Between the two inner legs of a folding ironing board sits a part that keeps them apart and latches the folded board.

The legs are parallel 25 mm tubes, 60 mm between centres. An 8 mm pin crosses both at right angles; its axis, midway between them, is the origin. With the board folded, x points toward the heel and z toward the deck.

As the legs close, the lower end of a sprung steel plate meets the part at x = 9, give or take 2 mm, and must be pushed aside. The part then hooks into the plate's window, 11 mm wide. The window's lower edge is at z = −7.5 and its near face at x = 10.5. The part needs 3.5 mm to drop before it rests there, holding about 30 N of legs. A steel wall edge stops the legs at z = 7. It must not turn on the pin. 150,000 a year.

The part slides on painted tubes at assembly and snaps past steel in use, so it is moulded in acetal, which is tough and slippery.

A 14 mm barrel on the pin fills the gap between the legs without play, and its 7 mm radius meets the wall edge. Its ends are hollowed to the tubes. On one leg the hollow grows into a saddle 50 mm long and 2.2 mm thick, wrapping 45° each way. That length keeps the part from turning when the plate pushes on it.

The tooth reaches x = 14, about 3.5 mm past the plate's near face. Its underside is at z = −4, which leaves the 3.5 mm drop. A 45° ramp runs from x = 6 to the tip, so the plate's end lands on it anywhere between 7 and 11.

The mould opens along the tooth, and two slides form the hollowed ends and the 8.5 mm bore. Walls have 0.5° of draft.

The part in FreeCAD (millimetres):

```python
"""Centre spacer. Sits between the inner legs without play; the lock plate catches its tooth when the board is folded.

Here y points toward the deck (z in the text above), and z runs along the pin toward the near leg.
"""

from math import cos, radians, tan

import FreeCAD as App
import Part
from FreeCAD import Vector


def cosd(angle):
    return cos(radians(angle))


def tand(angle):
    return tan(radians(angle))


TUBE_D = 25
SPACER_D, SPACER_BORE, DRAFT = 14, 8.5, 0.5
TOOTH_TIP, TOOTH_UNDER, TOOTH_OVER, TOOTH_LAND, TOOTH_W = 14, 4, 5, 1, 4  # the plate's end lands on the ramp, wherever play puts it
SADDLE_L, SADDLE_T, SADDLE_WRAP = 50, 2.2, 45

INNER_Y = 30
SADDLE_EDGE = INNER_Y - TUBE_D / 2 * cosd(SADDLE_WRAP)

ORIGIN = Vector(0, 0, 0)
X, Z = Vector(1, 0, 0), Vector(0, 0, 1)

# a long saddle on the near leg keeps it from turning
saddle_r = TUBE_D / 2 + SADDLE_T
half_saddle = Part.makeCone(
    saddle_r, saddle_r - SADDLE_L / 2 * tand(DRAFT), SADDLE_L / 2, Vector(0, 0, INNER_Y), X
)
saddle = half_saddle.fuse(half_saddle.mirror(ORIGIN, X)).cut(
    Part.makeBox(2 * SADDLE_L, 2 * TUBE_D, 2 * TUBE_D, Vector(-SADDLE_L, -TUBE_D, SADDLE_EDGE))
)

ramp = TOOTH_UNDER + TOOTH_OVER - TOOTH_LAND
inset = TOOTH_TIP * tand(DRAFT)
# the wedge narrows along y, then turns to point along x
tooth = Part.makeWedge(
    -TOOTH_OVER, 0, -TOOTH_W / 2, -TOOTH_W / 2 + inset, -TOOTH_OVER + inset,
    TOOTH_UNDER, TOOTH_TIP, TOOTH_W / 2, TOOTH_W / 2 - inset, TOOTH_UNDER - inset,
)
tooth.rotate(ORIGIN, Z, -90)
tip_edge = max(tooth.Edges, key=lambda e: e.CenterOfMass.x + e.CenterOfMass.y)
tooth = tooth.makeChamfer(ramp, [tip_edge])  # pushes the plate aside

near_leg = Part.makeCylinder(TUBE_D / 2, 2 * SADDLE_L, Vector(-SADDLE_L, 0, INNER_Y), X)
legs = [near_leg, near_leg.mirror(ORIGIN, Z)]

half_bore = Part.makeCone(SPACER_BORE / 2, SPACER_BORE / 2 + INNER_Y * tand(DRAFT), INNER_Y)
bore = half_bore.fuse(half_bore.mirror(ORIGIN, Z))

spacer = (
    saddle
    .fuse(Part.makeCylinder(SPACER_D / 2, 2 * SADDLE_EDGE, Vector(0, 0, -SADDLE_EDGE)))
    .fuse(tooth)
    .cut(legs)
    .cut(bore)
    .removeSplitter()
)

result = spacer
Part.show(result)
```
